- Thumb-turned valve sleeve with its lever. It sends air to a motor's forward or reverse passage and vents the other.
- Datum: inner end of the surrounding brass bushing; z runs outward.
- Bushing bores: 9 mm at z 2.7 to 5.5, then 14 mm to z 27.5.
- Bushing holes: two 5 mm feeds at z 9.5, 34° either side of the top; a vertical 10 mm exhaust at z 18.5.
- Air enters through the 9 mm end, round a 4 mm trigger stem that passes right through and seals in this part at z 21, or at z 17.5 when pressed.
- Retaining pin: 2.5 mm, crosswise at z 30, 5.75 mm above the axis.
- O-ring 11 x 1.5 toward the outside.
- Trigger spring, 6.4 mm, seats at z 34.2; the trigger stops at z 40.2.
- Housing window, z 33.5 to 41, on the right seen from outside, lets a 7 mm arm swing 68°, 34° either side of level.
- Oiled air, 7 bar. 4,000 a year.

Sleeve and arm are one zinc die casting, turned and reamed on its running surfaces and nickel plated.

Air pushes only on the 9 mm pivot, less the stem: 36 N at 7 bar. The full 14 mm diameter would give 99 N and make the lever harder to turn under pressure. A groove of 8.7 mm diameter round the sleeve takes the retaining pin and lets it turn.

The 5 mm port at z 9.5 opens through a pad 9.5 mm wide that seals round the active feed. Elsewhere the sleeve is waisted to 9.6 mm, so the other feed vents to the exhaust hole. Pad and hole need about 62° between them, and the 68° swing clears that.

The 6 mm inner bore narrows to 4 mm, where the stem slides and seals. A 7 mm counterbore holds the spring, and the end face stops the trigger.

The O-ring's groove, 2 mm wide at z 25.5, lies outside the waist. The arm is 6 mm thick and reaches 21.5 mm, with a knurled end.

The model, in FreeCAD:

```python
"""Reverse lever."""

import math

import FreeCAD as App
import Part
from FreeCAD import Vector

PLAY = 0.04
CLEAR = 0.2
CAST_GAP = 0.7
VALVE_Y = 61
POCKET_Y = 27.5
ARM_W = 7
DRAFT = 1.5
BUSHING_D = 18
BUSHING_TO = VALVE_Y - POCKET_Y
SLEEVE_D = 14
PIVOT_D = 9
PIVOT_FROM = 2.7
PIVOT_TO = 5.5
PIVOT_BORE = 6
FEED_Z = 9.5
FEED_D = 5
PAD_TO = 13.5
WAIST_D = 9.6
WAIST_TO = 23
SLEEVE_SEAL_Z = 25.5
SEAL_W = 2
SEAL_ROOT = 11.5
CROSS_Z, CROSS_UP, CROSS_W = 30, 5.75, 2.8
STEM_D = 4
SPRING_L = 9.5
SPRING_BORE = 7
LEVER_Z, LEVER_T, LEVER_R, KNURL_PITCH, KNURL_DEEP, STROKE = BUSHING_TO + CAST_GAP, 6, 21.5, 1.5, 0.15, 3.5
SLEEVE_L, TRIGGER_Z = LEVER_Z + LEVER_T, LEVER_Z + LEVER_T + STROKE
CORNER_R = 2.5


def steps(*lengths, start=0, way=-1):
    """Corners (diameter, z) of a turned outline. A step: diameter, z at its end, chamfers at its start and end. way=1 for a bore."""
    corners = []
    for d, end, first, last in ((*step, 0, 0)[:4] for step in lengths):
        corners += [(d + 2 * way * first, start), (d, start + first), (d, end - last), (d + 2 * way * last, end)]
        start = end
    return list(dict.fromkeys(corners))


def section(outside, bore=None):
    """Half section of a round piece, to be revolved about z."""
    bore = bore or [(0, outside[0][1]), (0, outside[-1][1])]
    points = [Vector(d / 2, 0, z) for d, z in outside + bore[::-1]]
    return Part.Face(Part.makePolygon(points + points[:1]))


LAND, SLEEVE_FROM, PAD_FROM = SLEEVE_D - PLAY, PIVOT_FROM + CLEAR, PIVOT_TO + CLEAR
SLEEVE_OUTSIDE = steps((PIVOT_D - PLAY, PAD_FROM, CLEAR), (LAND, SLEEVE_SEAL_Z - SEAL_W / 2), (SEAL_ROOT, SLEEVE_SEAL_Z + SEAL_W / 2), (LAND, CROSS_Z - CROSS_W / 2),
                       (2 * CROSS_UP - CROSS_W, CROSS_Z + CROSS_W / 2), (LAND, SLEEVE_L), start=SLEEVE_FROM)  # air pushes on the pivot's end only
SLEEVE_INSIDE = [*steps((PIVOT_BORE, PAD_TO - 1), start=SLEEVE_FROM), *steps((STEM_D, TRIGGER_Z - SPRING_L), (SPRING_BORE, SLEEVE_L), start=PAD_TO + 1)]


def waist():
    """The room round the sleeve through which spent air and the idle port vent; a pad is left round the feed port"""
    room = section([(BUSHING_D, 0), (BUSHING_D, WAIST_TO + 0.5)], [(WAIST_D, 0), (WAIST_D, WAIST_TO - 0.5)]).revolve(Vector(0, 0, 0), Vector(0, 0, 1), 360)
    x, z = (WAIST_D - 0.1) / 2, PAD_TO
    narrowing = SLEEVE_D * math.tan(math.radians(DRAFT))
    x2, z2 = x - narrowing, z - narrowing
    pad = Part.makeWedge(-x, 0, -z, -z2, -x2, x, SLEEVE_D, z, z2, x2)
    return room.cut(pad)


def lever_arm():
    arm = Part.makeBox(LEVER_R, ARM_W, LEVER_T, Vector(0, -ARM_W / 2, LEVER_Z))
    along_x = [e for e in arm.Edges if abs(e.tangentAt(e.FirstParameter).x) > 0.99]
    arm = arm.makeFillet(CORNER_R, along_x)
    for turn in (45, -45):  # knurled end
        grooves = []
        for i in range(-2, 3):
            y = i * KNURL_PITCH
            corners = [(-KNURL_DEEP, y), (0, y - 0.65), (KNURL_DEEP, y), (0, y + 0.65), (-KNURL_DEEP, y)]
            outline = Part.makePolygon([Vector(px, py, -ARM_W) for px, py in corners])
            groove = Part.Face(outline).extrude(Vector(0, 0, 2 * ARM_W))
            groove.rotate(Vector(0, 0, 0), Vector(1, 0, 0), turn)
            groove.translate(Vector(LEVER_R, 0, LEVER_Z + LEVER_T / 2))
            grooves.append(groove)
        arm = arm.cut(grooves)
    return arm


feed = Part.makeCylinder(FEED_D / 2, SLEEVE_D, Vector(0, 0, FEED_Z), Vector(0, 1, 0))

lever = (
    section(SLEEVE_OUTSIDE)
    .revolve(Vector(0, 0, 0), Vector(0, 0, 1), 360)
    .fuse(lever_arm())
    .cut(waist())
    .cut(section(SLEEVE_INSIDE).revolve(Vector(0, 0, 0), Vector(0, 0, 1), 360))
    .cut(feed)
    .removeSplitter()
)

result = lever
Part.show(result)
```
